Design the link between a stepper motor's shaft and a bought model-car wheel. There are two on each vehicle, 1,000 a year.

All distances run outward from the motor's face. The shaft is 5 mm in diameter and 15 mm long, with a flat 0.5 mm deep from 4 mm to its end. Fixed parts round the shaft stand out 2 mm.

The wheel has a hexagonal pocket, 12.15 mm across flats and 6.5 mm deep, that opens towards the motor. Its floor is at 23.5 mm, and is a 1.5 mm web with a central hole of 4.2 mm. An M4 button-head screw, 8 mm long, comes through that hole from outside and has to pull the wheel tight.

The torque is 0.1 N m at most and reverses constantly, because the vehicle balances on it: no slack on the shaft. Wheels get changed with hand tools, and the hub should stay on the shaft when they are.

The pocket wants a 12 mm hexagon, and bar is sold in that section, so the driving faces need no machining. Aluminium 6061-T6 is light and holds both threads. The bar is sawn, cross-drilled and turned from both ends; the bore is reamed last and takes off the cross hole's burr.

The length is 21 mm: from the pocket's floor at 23.5 mm back to 2.5 mm, which leaves 0.5 mm to the fixed parts. The 5 mm bore is 12.5 mm deep and takes the shaft up to its end. Beyond it an M4 thread runs to the outer face, and the wheel screw gets 6.5 mm of it.

An M3 set screw presses on the shaft's flat against slack; it is bought with a polyamide locking patch, so that the reversing torque doesn't work it loose. It sits 5.5 mm from the inner end, 8 mm from the motor's face, well within the flat and outside the wheel's pocket. A 4 mm long screw then ends flush with the hexagon. With the wheel off, the hub stays where it is. The corners are bevelled at both ends to find the pocket.

The part in build123d (millimetres):

```python
"""Hub. z = 0 is its inner end, 2.5 mm from the motor's face, and z points outward."""

import math
from build123d import *

HEX_AF = 12
HUB_L, HUB_BORE_L, HUB_PILOT_D, HUB_PILOT_L, HUB_CHAMFER, HUB_SET_Z = 21, 12.5, 4.8, 13.1, 0.4, 5.5
WHEEL_SCREW_D = 4
SET_SCREW_D = 3
SHAFT_D = 5
ON_BASE = (Align.CENTER, Align.CENTER, Align.MIN)


def turned(points):
    """A solid of revolution about z from its (radius, z) outline."""
    with BuildPart() as part:
        with BuildSketch(Plane.XZ):
            with BuildLine():
                Polyline(*points, close=True)
            make_face()
        revolve(axis=Axis.Z)
    return part.part


def hub_bore():
    """From the motor's end: lead-in, reamed seat of the shaft, the drill's run-out and the M4 thread."""
    point = (HUB_PILOT_D - WHEEL_SCREW_D) / 2 / math.tan(math.radians(59))
    return [(SHAFT_D / 2 + HUB_CHAMFER, 0), (SHAFT_D / 2, HUB_CHAMFER), (SHAFT_D / 2, HUB_BORE_L), (HUB_PILOT_D / 2, HUB_BORE_L), (HUB_PILOT_D / 2, HUB_PILOT_L),
            (WHEEL_SCREW_D / 2, HUB_PILOT_L + point), (WHEEL_SCREW_D / 2, HUB_L - HUB_CHAMFER), (WHEEL_SCREW_D / 2 + HUB_CHAMFER, HUB_L)]


HUB_FACE_R, HUB_BEVEL = HEX_AF / 2 - 0.3, 1.5

with BuildPart() as hub:
    with BuildSketch():
        RegularPolygon(HEX_AF / 2, 6, major_radius=False)
    extrude(amount=HUB_L)
    corners = [(HUB_FACE_R, HUB_L), (HUB_FACE_R + HUB_BEVEL, HUB_L - HUB_BEVEL), (HUB_FACE_R + HUB_BEVEL, HUB_BEVEL), (HUB_FACE_R, 0)]
    add(turned(hub_bore() + corners), mode=Mode.INTERSECT)
    with Locations(Location((0, 0, HUB_SET_Z), (-90, 0, 0))):
        Cylinder(SET_SCREW_D / 2, HEX_AF, align=ON_BASE, mode=Mode.SUBTRACT)

result = hub.part
```
